The right front pod (as seen from the front) of a 96 g quadcopter needs a leg that folds by hand. Datum: the leg's pivot; x outboard along the arm, y up, z forward, mm.

The ground is at y −29.5. The pod has a pocket with cheeks 3.2 apart, centred on z 0, from x −2.45 to 8.35, with its roof at y 3.4. Round seats for the pivot, 2.6 in diameter, run from z −3.75 to 2.4. A rubber pad, 4 x 2.6 and 2 thick, hangs from the roof over the pivot, its free face at y 1.4. It should hold the leg both down and folded. Below y 0 the pocket becomes a slot that lets the leg out as far as x 10; the ledge this leaves at y 0, from x 8.35 outboard, stops the open leg. The pod's underside is at y −1.5 and ends inboard at x −3.5. The leg folds 87° inboard, alongside the arm. Standing weight must press it open, not shut. A skewed landing puts 5 N fore or aft on the foot. Quantity: 500,000 a year.

Weight opens the leg only if the ground pushes outboard of the pivot. The leg leans inward 9°, so the inner part of its sole is raised up to 0.4 mm and it lands between x 1 and 4.1.

It is one ABS moulding, 3 mm thick and 8 mm wide, with 2.4 mm pins moulded on. The back is hollow between three ribs. At the top of the hollow 5 N × 25.5 mm gives about 22 MPa, roughly half of what ABS bears. A heel up to y 3.2 stands between the cheeks and backs up the pins. With 0.2 mm of play over their 5.05 mm, the pins touch first, at a tilt of 2.3°; the heel follows at 2.4° or more. Even alone the pins would hold: 5 N × 29.5 mm puts 29 N on each tip, about 27 MPa at the root of the longer one.

The tongue has two flats 1.7 mm from the pivot, one for each position. Each squeezes the pad 0.3 mm. The rounded corner between them rises almost 0.4 mm more, so the leg snaps past centre.

The leg starts at x 1.85; folded, that edge comes up against the pod's underside. A fine groove crosses the front above the sole.

The model, in CadQuery:

```python
"""Right leg."""

import math
import cadquery as cq

WALL = 1.0  # ABS mouldings
FRONT_BASE = 28
ARM_SPLIT = 1.5  # from the pod's underside up to the leg's pivot
RIB_T = 1.2
LEG_W = 8
LEG_T = 3
LEG_LEAN = 9
LEG_OFFSET = 1.85
LEG_GROOVE_Y, LEG_GROOVE_W, LEG_GROOVE_DEPTH = 1.7, 0.5, 0.3  # across the leg, above its sole
LEG_SOLE = (1, 0.4)  # it lands outboard of the pivot, which presses it open: where the sole starts to rise, and by how much
LEG_PIN_D, LEG_PINS, LEG_FLAT = 2.4, (-2.75, 2.3), 1.7
LEG_HEEL_X, LEG_HEEL_H = (2.3, 7.6), 3.2  # stands between the cheeks of its pocket


def tan(degrees):
    return math.tan(math.radians(degrees))


def outline(corners, z=0, inset=0):
    """A closed wire through anticlockwise corners (x, y, radius), drawn in by inset."""
    points, turns = [cq.Vector(x, y, 0) for x, y, _ in corners], []
    for before, here, after, corner in zip(points[-1:] + points, points, points[1:] + points[:1], corners):
        a, b = (here - before).normalized(), (after - here).normalized()
        inward = cq.Vector(-a.y - b.y, a.x + b.x, 0) * (1 / (1 + a.dot(b)))
        tip, turn = here + inward * inset, math.atan2(a.cross(b).z, a.dot(b))
        radius = max(corner[2] - math.copysign(1, turn) * inset, 0.2) if corner[2] else 0
        run = radius * math.tan(abs(turn) / 2)
        middle = tip + (b - a).normalized() * (radius * (1 / math.cos(turn / 2) - 1))
        turns.append((tip - a * run, middle, tip + b * run, radius))
    wire = cq.Workplane("XY", origin=(0, 0, z)).moveTo(turns[0][0].x, turns[0][0].y)
    for (_, middle, end, radius), following in zip(turns, turns[1:] + turns[:1]):
        if radius:
            wire = wire.threePointArc(middle, end)
        wire = wire.lineTo(following[0].x, following[0].y)
    return wire.close()


def tapered(corners, *levels):
    """A drafted extrusion of an outline through levels (z, inset)."""
    return cq.Workplane(obj=cq.Solid.makeLoft([outline(corners, z, inset).val() for z, inset in levels], True))


def prism(corners, z0, z1):
    return outline(corners, z0).extrude(z1 - z0)


def leg_strip(x0, x1, y0, y1, r=0):
    """A part of the leaning leg: x from its inboard edge, y from its pivot."""
    return [(LEG_OFFSET + x + y * tan(LEG_LEAN), y, r) for x, y in ((x0, y0), (x1, y0), (x1, y1), (x0, y1))]


def make_right_leg():
    """Lies in x and y with its pivot on z; the face toward +z is the front."""
    drop, (rise_x, rise), (heel0, heel1) = FRONT_BASE + ARM_SPLIT, LEG_SOLE, LEG_HEEL_X
    foot, hollow = LEG_OFFSET - drop * tan(LEG_LEAN), (LEG_W - 0.4 - 3 * WALL) / 2
    shape = [
        (foot + rise * tan(LEG_LEAN), rise - drop, 0.8),
        (rise_x, -drop, 0),
        (foot + LEG_W - 0.4, -drop, 0.8),
        (LEG_OFFSET + LEG_W, 0, 0),
        (LEG_OFFSET, 0, 0),
    ]
    leg = tapered(shape, (-LEG_T / 2, 0), (LEG_T / 2 - 0.7, 0), (LEG_T / 2, 0.7))
    for x in (WALL, 2 * WALL + hollow):  # the back is hollow between three ribs
        leg = leg.cut(tapered(leg_strip(x, x + hollow, 2.6 - drop, -4, 0.6), (-LEG_T / 2, 0), (LEG_T / 2 - RIB_T, 0.15)))
    groove = leg_strip(-1, LEG_W + 1, LEG_GROOVE_Y - drop, LEG_GROOVE_Y + LEG_GROOVE_W - drop)
    leg = leg.cut(prism(groove, LEG_T / 2 - LEG_GROOVE_DEPTH, LEG_T / 2))
    # The tongue's top flat lies under the pad when the leg is down, its end flat when it is folded; the corner between them rises 0.4 and passes centre.
    tongue = [
        (-LEG_FLAT, -LEG_FLAT, 1.2),
        (heel1 + 0.3, -LEG_FLAT, 0),
        (heel1, LEG_HEEL_H, 0.4),
        (heel0 + 0.2, LEG_HEEL_H, 0.4),
        (heel0, LEG_FLAT, 0.3),
        (-LEG_FLAT, LEG_FLAT, 0.8),
    ]
    leg = leg.union(prism(tongue, -LEG_T / 2, LEG_T / 2))
    pins = cq.Workplane("XY", origin=(0, 0, LEG_PINS[0])).circle(LEG_PIN_D / 2).extrude(LEG_PINS[1] - LEG_PINS[0])
    return leg.union(pins)


result = make_right_leg()
```
